A fan pulls room air through a finned condenser at the front of a cooling unit. One part must carry both and keep air from going round the fins.

Datum: centre of the fan's mounting face. The fan is behind it.

- Fan: 120 mm square, 0.55 kg, M4 holes on a 105 mm square.
- Fins: 122.6 mm wide, 152.4 high, 44 deep, centred 40 mm forward.
- Six tubes cross the fins 40 mm forward, at heights ±12.7, ±38.1 and ±63.5 mm. They need support at both ends and are expanded in place to 6.35 mm.
- Bed plate: 79.3 mm below, with holes for M4 screws from underneath at x = ±35, 11 mm forward.
- Two 7.9 mm nuts stand 0.6 mm above the plate, 66 mm forward, at x = -42 and +54. The ends of their M4 screws stand 3.8 mm above it.
- The air grille's frame ends 69.7 mm forward.

Indoor air, sometimes damp. 1,500 a year.

This part is duct, fan mount and tube support in one, so I fold a five-sided box from 1.21 mm galvanised sheet. The zinc lets it go unpainted.

- **Duct:** it is 126 mm wide and 158.6 mm high outside. That leaves 0.5 mm beside the fins and 1.9 mm above and below, so little air slips past. It reaches 69 mm forward, 0.7 mm short of the grille's frame.
- **Side walls:** these are the condenser's end plates. Their tube seats are reamed to 6.32 mm after folding, in line through both walls, so the tubes sit tight once expanded to 6.35 mm. They must go in slimmer, at 6.2 mm: stock quarter-inch tube already measures 6.35 mm and won't enter.
- **Fan wall:** it has a 110 mm opening. The 17 mm between fins and wall lets air from the outer fins turn toward it.
- **Threads:** M4 nuts are pressed into the fan wall and the floor, because the fins block access from inside.
- **Floor:** it stops 60 mm forward, 2 mm short of the two nuts on the plate.

CAD program (build123d, mm):

```python
"""Shroud. It ducts the air from the front grille; its sides are the condenser's end plates, and the fan sits on z = 0. Forward is -z, and down is +y."""

import math
from build123d import *

SHEET = 1.21
THICK = 1.52
PLATE = 2.66
STEP_BEND = 4.5  # outside size of a corner that is bent in two steps
CLINCH = {3: (4.2, 6.3, 1.5), 4: (5.4, 7.9, 2), 5: (6.4, 8.7, 2), 6: (8.7, 11, 4)}  # hole, body, height
FOOT_H = 20
DECK = FOOT_H + THICK
BED = DECK + PLATE
COND_X, COND_Y, COND_Z = -6, -139, 103.5
TUBES, TUBE_PITCH, TUBE_SEAT = 6, 25.4, 6.32
TUBE_Z = [(i - (TUBES - 1) / 2) * TUBE_PITCH for i in range(TUBES)]
SHROUD_W, SHROUD_H, SHROUD_D, SHROUD_Y = 126, 2 * (COND_Z - BED), 69, -99
SHROUD_SCREWS = [(COND_X + x, SHROUD_Y - 11) for x in (-35, 35)]
FAN_PITCH = 105
UP = (Align.CENTER, Align.CENTER, Align.MIN)
DOWN = (Align.CENTER, Align.CENTER, Align.MAX)
X, Y, Z = Vector(1, 0, 0), Vector(0, 1, 0), Vector(0, 0, 1)


def flange(corner, inward, rise, length, height, t, wing=0, stepped=False):
    """A bend and its leg; corner is the middle of the outside corner line, wing lengthens the leg at both ends."""
    size = STEP_BEND if stepped else 2 * t
    plane = Plane(corner, inward, inward.cross(rise))
    with BuildPart() as fold:
        with BuildSketch(plane) as bend:
            if stepped:  # a deep U clears the brake's ram if its corner is bent in two steps of 45 degrees
                outer = size - 1.3
                inner = outer + t * math.tan(math.radians(22.5))
                Polygon((0, size), (0, outer), (outer, 0), (size, 0), (size, t), (inner, t), (t, inner), (t, size), align=None)
                for reach, radius in ((outer, 2 * t), (inner + t, t)):
                    fillet([v for v in bend.vertices() if math.isclose(v.X + v.Y, reach)], radius)
            else:
                with Locations((size, size)):
                    Circle(size)
                    Circle(t, mode=Mode.SUBTRACT)
                Rectangle(size, size, align=Align.MIN, mode=Mode.INTERSECT)
        extrude(amount=length / 2, both=True)
        with BuildSketch(plane):
            with Locations((0, size)):
                Rectangle(t, height - size, align=Align.MIN)
        extrude(amount=length / 2 + wing, both=True)
    return fold.part


def tray(w, d, h, t):
    """A sheet under z = 0 with its four edges folded down."""
    with BuildPart() as pan:
        Box(w - 4 * t, d - 4 * t, t, align=DOWN)
        for s in (-1, 1):
            add(flange((s * w / 2, 0, 0), -s * X, -Z, d - 4 * t, h, t, wing=t - 0.2))
            add(flange((0, s * d / 2, 0), -s * Y, -Z, w - 4 * t, h, t, wing=t - 0.2))
    return pan.part


def pierce(plane, places, d, depth=6):
    """Round holes through the wall that lies in a plane."""
    with BuildPart() as punches:
        with BuildSketch(plane):
            with Locations(*places):
                Circle(d / 2)
        extrude(amount=depth, both=True)
    add(punches.part, mode=Mode.SUBTRACT)


def wall_at(y):
    """The plane across the product at y, with (x, z) as its coordinates."""
    return Plane.XZ.offset(-y)


reamed = True

with BuildPart() as shroud:
    add(tray(SHROUD_W, SHROUD_H, SHROUD_D, SHEET))
    with Locations((0, (SHROUD_H - SHEET) / 2, -SHROUD_D)):  # its floor ends behind the two nuts on the bed plate
        Box(SHROUD_W, SHEET, 9, align=UP, mode=Mode.SUBTRACT)
    pierce(Plane.XY, [(0, 0)], 110)
    pierce(Plane.XY, GridLocations(FAN_PITCH, FAN_PITCH, 2, 2).locations, CLINCH[4][0])
    if reamed:
        pierce(Plane.YZ, [(z, COND_Y - SHROUD_Y) for z in TUBE_Z], TUBE_SEAT, SHROUD_W)
    pierce(wall_at(SHROUD_H / 2), [(x - COND_X, y - SHROUD_Y) for x, y in SHROUD_SCREWS], CLINCH[4][0])

result = shroud.part
```
